- Rear half of the cover over the electrics at the foot of a robot's column. It must lift off alone, with the robot standing.
- Datum: column axis at floor level; y to the rear, z up.
- Stands on the base cover at z = 38; meets the front half at y = 0.
- Column: 96 mm across x, 80 mm across y.
- Screws: M4 threads in the base plate, under the base cover, at x = ±56, y = 163.
- Connector panel: rear face at y = 134, 130 mm wide, top at z = 121. Its sockets and fuse caps lie within x = ±56, z = 50 to 112, stand out by up to 14 mm, and must stay reachable.
- Inside, the tallest unit ends at z = 117 and wiring at about z = 128.
- Light pods on both sides begin at x = ±93.
- Indoor stage; ten a year.

Splitting the cover on the column's centre line lets this half slide off to the rear. The column's cutout has 0.5 mm of play all round, and the two halves keep 0.6 mm between them.

The shape is a faceted shell with ridges and a hump on top, which serve its looks only. Printed PA12 gives that in one piece, without tools for ten a year. The walls are 2.3 to 3.5 mm thick, thinnest on the steep facet low on the back. Solid ridges and a solid hump would be up to 14 mm thick with the ceiling, which adds weight and can warp the top as it cools; so they are hollowed from below to about 3 mm. The ceiling at z = 131 clears the wiring.

The sides bulge to x = ±91, which leaves 2 mm to the pods. The back bulges to y = 158 at mid-height. Fuse caps reach y = 148, so they stay just inside the outline and are hard to knock.

A window of 122 x 71 mm frees all the connectors, while its side edges still overlap the panel by 4 mm as seen from behind. But the shell stands up to 20 mm to the rear of the panel there, so through a plain opening a finger or a dropped screw could get round the panel's edge to the electrics. So the window has a rim 3 mm thick along its sides and top, just outside the opening, that runs in to y = 134.5. That leaves 0.5 mm to the panel, and the rim still draws off to the rear with the shell. Under the window the shell itself comes within 2 mm of the panel. Two lugs, 7 mm thick, reach out at the foot to the M4 screws, where a driver comes straight down.

CAD program (FreeCAD, mm):

```python
"""Housing back."""

import FreeCAD as App
import Part
from FreeCAD import Vector

CLEAR = {3: 3.4, 4: 4.5, 5: 5.5, 6: 6.6, 8: 9}
SEAM = 0.3  # between a printed piece and what it meets
WALL = 3  # printed covers
PLINTH = (405, 430, 38)
HOUSING_ROWS = [(38, 86, 138, 3), (46, 86, 138, 3), (55, 90, 148, 4), (87, 91, 158, 5), (134, 87, 135, 5)]  # z, half width, half depth, corner
HOUSING_RIDGE = [(68, 133), (76, 145), (83, 145), (86.5, 133)]
HOUSING_HUMP = [(56, 133), (118, 142), (131, 142), (134, 133)]
HOUSING_LUG, LUG_TOP, HOUSING_COLLAR = (56, 163), 45, 51
PANEL_WINDOW = (122, 47, 118)  # width, from and to
PANEL_Y = 134
RIM_GAP = 0.5  # from the window's rim to the panel
RIDGE_ROOM = [(70, 130), (77.6, 141.8), (80.7, 141.8), (83.5, 130)]  # x, z at its rear end
RIDGE_ROOM_ENDS = [(127, 141.8), (3.3, 137.2)]  # y, top; it stays shut at the seam
HUMP_ROOM = [(56, 130), (118, 139)]  # y, z of its long slope
COLUMN = 80
FLAT_T = 8
COLUMN_HALF = (COLUMN / 2 + FLAT_T, COLUMN / 2)
Z = Vector(0, 0, 1)
FAR = 300


def both(v):
    return (-v, v)


def symmetric(half):
    """A whole outline from its right half."""
    return [*half, *[(-u, v) for u, v in reversed(half) if u]]


def block(xs, ys, zs):
    corner = Vector(min(xs), min(ys), min(zs))
    return Part.makeBox(abs(xs[1] - xs[0]), abs(ys[1] - ys[0]), abs(zs[1] - zs[0]), corner)


def polygon(points):
    points = [Vector(*p) for p in points]
    return Part.makePolygon(points + points[:1])


def prism(half, outline):
    """An outline of (y, z), extruded from -half to half along x."""
    face = Part.Face(polygon([(-half, y, z) for y, z in outline]))
    return face.extrude(Vector(2 * half, 0, 0))


def ridge(side, outline, ends):
    """A ridge along y, its outline of (x, z) capped at the top of each end."""
    wires = [polygon([(side * x, y, min(z, high)) for x, z in outline]) for y, high in ends]
    return Part.makeLoft(wires, True, True)


def inset(outline, by):
    """An anticlockwise outline, moved inward."""
    points, moved = [Vector(x, y, 0) for x, y in outline], []
    for a, b, c in zip(points[-1:] + points, points, points[1:] + points[:1]):
        n, m = Z.cross((b - a).normalize()), Z.cross((c - b).normalize())
        p = b + (n + m) * (by / (1 + n.dot(m)))
        moved.append((p.x, p.y))
    return moved


def faceted(rows, wall=0):
    """A body of flat facets through rows of (z, outline), or the room inside its wall."""
    return Part.makeLoft([polygon([(x, y, z) for x, y in inset(outline, wall)]) for z, outline in rows], True, True)


def housing_outline(half, depth, cut):
    return symmetric([(half - cut, -depth), (half, cut - depth), (half, depth - cut), (half - cut, depth)])


def housing():
    """The cover over the electrics, round the column; its halves come off one at a time."""
    rows = [(z, housing_outline(*r)) for z, *r in HOUSING_ROWS]
    top = rows[-1][0]
    body = faceted(rows)
    for s in both(1):
        body = body.fuse(ridge(s, HOUSING_RIDGE, [(130, FAR), (-122, top + 1.5)]))
    body = body.fuse(prism(HOUSING_RIDGE[1][0], HOUSING_HUMP))
    body = body.fuse(block(both(HOUSING_COLLAR), both(HOUSING_COLLAR), (top, top + 6)))
    room = faceted(rows, WALL + 0.5).common(block(both(FAR), both(FAR), (0, top - WALL)))
    body = body.cut(room)
    body = body.cut(block(*[both(half + 0.5) for half in COLUMN_HALF], (0, FAR)))
    for x in both(HOUSING_LUG[0]):
        for y in both(1):
            lug = block((x - 5, x + 5), (y * (HOUSING_ROWS[0][2] - 1), y * (HOUSING_LUG[1] + 5)), (PLINTH[2], LUG_TOP))
            body = body.fuse(lug)
    for x in both(HOUSING_LUG[0]):
        for y in both(HOUSING_LUG[1]):
            body = body.cut(Part.makeCylinder(CLEAR[4] / 2, LUG_TOP - PLINTH[2], Vector(x, y, PLINTH[2])))
    return body


def top_rooms():
    """Hollows the ridges and the hump from below."""
    rooms = [ridge(s, RIDGE_ROOM, RIDGE_ROOM_ENDS) for s in both(1)]
    for x, back in ((73, [(128.8, 139), (131.8, 130)]), (77, [(127, 139), (127, 130)])):  # the wider one opens into the ridges
        rooms.append(prism(x, [*HUMP_ROOM, *back]))
    return rooms


def panel_rim():
    """Runs in from the shell to the panel, so that nothing gets round the panel's edge; the window is then cut through it."""
    half, (low, high) = PANEL_WINDOW[0] / 2 + WALL, PANEL_WINDOW[1:]
    body = faceted([(z, housing_outline(*r)) for z, *r in HOUSING_ROWS], WALL / 2)  # the rim ends inside the shell's wall
    return body.common(block(both(half), (PANEL_Y + RIM_GAP, FAR), (low, high + WALL)))


part = housing()
for room in top_rooms():
    part = part.cut(room)
part = part.fuse(panel_rim())
part = part.cut(block(both(PANEL_WINDOW[0] / 2), (PANEL_Y - 5, FAR), PANEL_WINDOW[1:]))
part = part.common(block(both(FAR), (SEAM, FAR), (0, FAR)))

result = part.removeSplitter()
Part.show(result)
```
